- Fixed outer gear of the first planetary stage behind a small motor.
- Three planets of 18 teeth, module 0.4, roll inside it at 6 mm radius. Their sun has 12 teeth.
- It sits in a steel case with a bore of 24.5 mm, against a ledge where the bore narrows to 24 mm. The motor's mounting closes the space 2.6 mm from that ledge.
- Spring clutches of 23.8 mm diameter lie beyond the ledge. They leave the case on the motor's side and have to come out for service.
- It must not turn under 0.1 N m, the motor's stall included.
- Greased, 1,500 a year.

Cutting these teeth straight into the case would save a part, but then the 23.8 mm clutches behind them could never come out past tooth tips on 18.6 mm. So the ring is separate and slides out first.

The planets and the sun fix it at 48 teeth. It is 2.5 mm thick, which leaves 0.1 mm in its 2.6 mm space, and 24.46 mm outside, a sliding fit in the bore. I turn it from 42CrMo4 and broach the teeth right through.

About 2.1 mm of metal stays behind the tooth roots, so the ring stays round when it is held from one side. The rim is left plain. At 0.1 N m the force on it is only 0.1 / 0.0122 = 8 N, which a small set screw through the case holds at any angle.

The model, in FreeCAD:

```python
"""Input ring."""

import math
import FreeCAD as App
import Part
from FreeCAD import Vector

RUN = 0.04


def polar(radius, angle):
    return Vector(radius * math.cos(math.radians(angle)), radius * math.sin(math.radians(angle)), 0)


MODULE = 0.4
RING_Z = 48
BACKLASH = 0.04
GEAR_W = 2.5
RING_SEAT = 24.5


def flank(module, teeth, shift, backlash, radius):
    """Half the angle of an involute tooth at that radius."""
    pressure, pitch = math.radians(20), module * teeth / 2
    roll = math.acos(min(pitch * math.cos(pressure) / radius, 1))
    half = (module * (math.pi / 2 + 2 * shift * math.tan(pressure)) - backlash) / 2 / pitch
    return math.degrees(half + math.tan(pressure) - pressure - math.tan(roll) + roll)


def gear(module, teeth, shift=0.0, backlash=BACKLASH, above=1.0, below=1.25, turn=0.0):
    """A spur gear's outline, with a tooth on x."""
    tip, root = (module * (teeth / 2 + shift + depth) for depth in (above, -below))
    foot = max(root, module * teeth / 2 * math.cos(math.radians(20)))
    side = [(r, flank(module, teeth, shift, backlash, r)) for r in (foot, foot + (tip - foot) * 0.4, tip)]
    edges = []
    for k in range(teeth):
        a, step = turn + 360 * k / teeth, 360 / teeth
        rise = [polar(r, a - half) for r, half in side]
        fall = [polar(r, a + half) for r, half in side[::-1]]
        gap = [polar(root, a + side[0][1]), polar(root, a + step / 2), polar(root, a + step - side[0][1])]
        if foot > root:
            edges.append(Part.LineSegment(polar(root, a - side[0][1]), rise[0]).toShape())
        edges += [Part.Arc(*arc).toShape() for arc in (rise, (rise[2], polar(tip, a), fall[0]), fall)]
        if foot > root:
            edges.append(Part.LineSegment(fall[2], gap[0]).toShape())
        edges.append(Part.Arc(*gap).toShape())
    return Part.Face(Part.Wire(edges))


def ring_teeth():
    return gear(MODULE, RING_Z, 0, -BACKLASH, 1.25, 0.75, 180 / RING_Z)


outside = Part.makeCylinder((RING_SEAT - RUN) / 2, GEAR_W)
teeth = ring_teeth().extrude(Vector(0, 0, GEAR_W))

result = outside.cut(teeth)
Part.show(result)
```
